- This wheel turns a cloth ring on a window robot, and air is sucked up through it. Datum: its axis, and heights above the glass.
- Shaft from above: hexagon, 10 mm across flats, lower end at 8.8 mm, with an M3 thread in that end.
- A seal film slides on the wheel's back at 15.4 mm, between radii 34.5 and 41.5, pressed on with 8 N.
- Air ports in the body above lie between radii 23.5 and 31.5. The body's floor is at 18 mm.
- Cloth ring from below: bore radius 52.15 mm at the top, and a wall that seals upward at 13.6 mm. Six hooks at 60°, 8 mm wide and pointed to 4.1 mm at their tops, catch on an edge at 15.4 mm, with noses in to radius 51.4. The user may offer it up 3° out.
- The cloth's upper face is at 4 mm. The vacuum must reach its rim.
- 2.4 N m either way, and a pull of 30 N along the shaft. Wet.
- Yearly need: 100,000.

Torque comes in at a hexagon and leaves at six slots, with air passing between, so I mould an ABS disc with an open ring from radius 21 to 32.5. Twelve ribs, 1.4 mm thick at the back, bridge it and carry the torque out to the rim.

The back is a flat plate, 1.8 mm thick, at 15.4 mm. It is unbroken under the film. Rim and ribs end 1 mm above the cloth, so the vacuum spreads out to the ring.

The hexagon socket is 10.12 mm across at its floor and widens upward for draft, with a chamfer to find the shaft. At 2.4 N m each corner takes about 140 N, in a socket 6.6 mm deep. A recess below hides the screw's head from the cloth.

The flange reaches radius 55 and gives the ring's wall a face to seal on. Each slot is 8.2 mm wide and flares to 10 toward the glass, which guides a hook that arrives 3° out.

The part in CadQuery (millimetres):

```python
"""Wheel."""

import math
import cadquery as cq

CLOTH_T = 4
WHEEL_R, WHEEL_TOP, WHEEL_PLATE, WHEEL_FLANGE_R = 52, 15.4, 1.8, 55
WHEEL_RIBS = 12
HOOKS = 6
HOOK_W = 8
SLOT_FLARE = 0.9
SKIRT_Z = CLOTH_T + 1  # wheel and ring stand off the cloth, so that the vacuum reaches out to the ring's bead
AIR_R = (21, 32.5)  # the wheel is open between these radii
SHAFT_Z = 8.8
SHAFT_HEX = 10


def tan(degrees):
    return math.tan(math.radians(degrees))


def block(x0, x1, y0, y1, z0, z1, draft=0):
    """A box that has these sides at z0 and leans in toward z1."""
    lean = abs(z1 - z0) * tan(draft)
    return (
        cq.Workplane("XY", origin=((x0 + x1) / 2, (y0 + y1) / 2, z0))
        .rect(x1 - x0, y1 - y0)
        .workplane(offset=z1 - z0)
        .rect(x1 - x0 - 2 * lean, y1 - y0 - 2 * lean)
        .loft(ruled=True)
    )


def turned(points):
    """A solid of revolution about Z from (r, z) corners."""
    return cq.Workplane("XZ").polyline(points).close().revolve(360, (0, 0, 0), (0, 1, 0))


def hexagon(across_flats, z0, z1, draft=1):
    """A hexagon that stands at z0 and leans in toward z1 (or out, with a negative draft)."""
    across_corners = 1 / math.cos(math.radians(30))
    return (
        cq.Workplane("XY", origin=(0, 0, z0))
        .polygon(6, across_flats * across_corners)
        .workplane(offset=z1 - z0)
        .polygon(6, (across_flats - 2 * abs(z1 - z0) * tan(draft)) * across_corners)
        .loft(ruled=True)
    )


def tapered_bar(half_widths):
    """A bar along +x through the wheel's rim, from (half width, z) corners."""
    points = half_widths + [(-y, z) for y, z in half_widths[::-1]]
    return cq.Workplane("YZ").workplane(offset=WHEEL_R - 5).polyline(points).close().extrude(10)


low, under, hub = SKIRT_Z, WHEEL_TOP - WHEEL_PLATE, 7.8

# for a hook of the ring: flared toward the glass, and its floor is flush with the round wall
slot = tapered_bar([
    (HOOK_W / 2 + 0.1 + SLOT_FLARE, under),
    (HOOK_W / 2 + 0.1, under + SLOT_FLARE),
    (HOOK_W / 2 + 0.1, WHEEL_TOP),
]).cut(cq.Workplane("XY", origin=(0, 0, under)).circle(WHEEL_R).extrude(WHEEL_PLATE))

wheel = turned([
    (1.7, SHAFT_Z), (1.7, SHAFT_Z - 1.8), (hub - 1.7, SHAFT_Z - 1.8), (hub - 1.6, CLOTH_T),
    (hub - 0.2, CLOTH_T), (hub, under), (AIR_R[0] - 1.3, under), (AIR_R[0] - 1.2, 7),
    (AIR_R[0] - 0.15, 7), (AIR_R[0], WHEEL_TOP), (1.7, WHEEL_TOP),
])
wheel = wheel.union(turned([
    (AIR_R[1], WHEEL_TOP), (AIR_R[1] + 0.15, 7), (AIR_R[1] + 1.2, 7), (AIR_R[1] + 1.3, under),
    (WHEEL_R - 1.8, under), (WHEEL_R - 1.6, low), (WHEEL_R - 0.6, low), (WHEEL_R - 0.13, low + 1),
    (WHEEL_R, under), (WHEEL_FLANGE_R, under), (WHEEL_FLANGE_R, WHEEL_TOP),
]))

rib = block(hub - 1, WHEEL_R - 0.9, -0.7, 0.7, WHEEL_TOP, low, 0.7)
for i in range(WHEEL_RIBS):
    wheel = wheel.union(rib.rotate((0, 0, 0), (0, 0, 1), i * 360 / WHEEL_RIBS))
for i in range(HOOKS):
    wheel = wheel.cut(slot.rotate((0, 0, 0), (0, 0, 1), i * 360 / HOOKS))

wheel = wheel.cut(hexagon(SHAFT_HEX + 0.12, SHAFT_Z, WHEEL_TOP, -0.55))
lead_in = cq.Solid.makeCone(
    SHAFT_HEX / 2 - 0.3, SHAFT_HEX / 2 + 0.7, 1, cq.Vector(0, 0, WHEEL_TOP - 1), cq.Vector(0, 0, 1)
)
wheel = wheel.cut(cq.Workplane(obj=lead_in))

result = wheel
```
